Four flexible strips, set 90 degrees apart, sweep the floor from a roller that turns at 1,300 rpm with up to 0.25 N m, and this part is the body that carries them between two end caps whose flanges stand 145 mm apart. Each strip has a T-shaped foot whose head is 4.4 mm wide and 1.7 mm thick, with its inner face 5.8 mm from the roller's axis, and whose 2 mm neck runs out to 9.5 mm from the axis, where the working part begins; each cap enters the body with a 7.95 mm square spigot, 8 mm long. The roller meets dust, hair and damp floors, and 100,000 are built a year.

Every feature asked for runs the full length, so the part can be one constant section: an ABS profile, extruded and cut to 145 mm. That needs a die instead of a mould with a long core.

The outside is 18 mm across, just inside the point where the strips start to work. Four T slots, 4.6 mm wide with 2.2 mm necks, leave 0.1 mm on each side of a foot, so strips slide in from one end and the caps keep them there. The lips that hold a foot are 1.1 to 1.3 mm thick.

An 8 mm square bore takes the caps' spigots and carries the torque by its shape. Its flats face the slots and leave 1.8 mm of wall. Turned by 45 degrees, its corners would come within 0.35 mm of the slot floors.

The part in build123d (millimetres):

```python
"""Roller core."""

from build123d import *

DRAFT = 1
CORE_L = 145
CORE_R = 9
CORE_SQUARE = 8
SLOT_FLOOR, SLOT_ROOF, SLOT_W, SLOT_NECK = 5.8, 7.6, 4.6, 2.2


def poly(points):
    """An outline through corners (x, y) or (x, y, radius)."""
    with BuildSketch() as sketch:
        Polygon(*[p[:2] for p in points], align=None)
        for x, y, r in [p for p in points if len(p) > 2 and p[2]]:
            fillet(sketch.vertices().sort_by_distance((x, y))[0], r)
    return sketch.sketch


def rect(x0, x1, y0, y1, r=0, grow=0):
    (x0, x1), (y0, y1) = sorted((x0, x1)), sorted((y0, y1))
    return poly([(x0 - grow, y0 - grow, r), (x1 + grow, y0 - grow, r), (x1 + grow, y1 + grow, r), (x0 - grow, y1 + grow, r)])


def prism(shapes, start, end, draft=DRAFT, axis="z"):
    """Extrudes sketches along an axis: full size at start, narrowing by the draft toward end. Across x a sketch is (y, z), across y it is (x, z)."""
    plane, sign = {"z": (Plane.XY, 1), "x": (Plane.YZ, 1), "y": (Plane.XZ, -1)}[axis]
    start, end, solids = sign * start, sign * end, []
    for face in [f for shape in (shapes if isinstance(shapes, list) else [shapes]) for f in shape.faces()]:
        solid = Solid.extrude(Pos(0, 0, start) * face, (0, 0, end - start))
        if draft:
            walls = [f for f in solid.faces() if abs(f.normal_at().Z) < 0.01]
            solid = solid.draft(walls, Plane((0, 0, start), z_dir=(0, 0, end - start)), draft)
        solids.append(plane.location * solid)
    return solids


def pad(shapes, start, end, draft=DRAFT, axis="z"):
    add(prism(shapes, start, end, draft, axis))


def core_outline():
    with BuildSketch() as sketch:
        Circle(CORE_R)
        with PolarLocations(0, 4):
            add([rect(SLOT_FLOOR, SLOT_ROOF, -SLOT_W / 2, SLOT_W / 2), rect(SLOT_FLOOR, CORE_R + 1, -SLOT_NECK / 2, SLOT_NECK / 2)], mode=Mode.SUBTRACT)
        RectangleRounded(CORE_SQUARE, CORE_SQUARE, 0.5, mode=Mode.SUBTRACT)
    return sketch.sketch


with BuildPart() as part:
    pad(core_outline(), 0, CORE_L, 0)

result = part.part
```
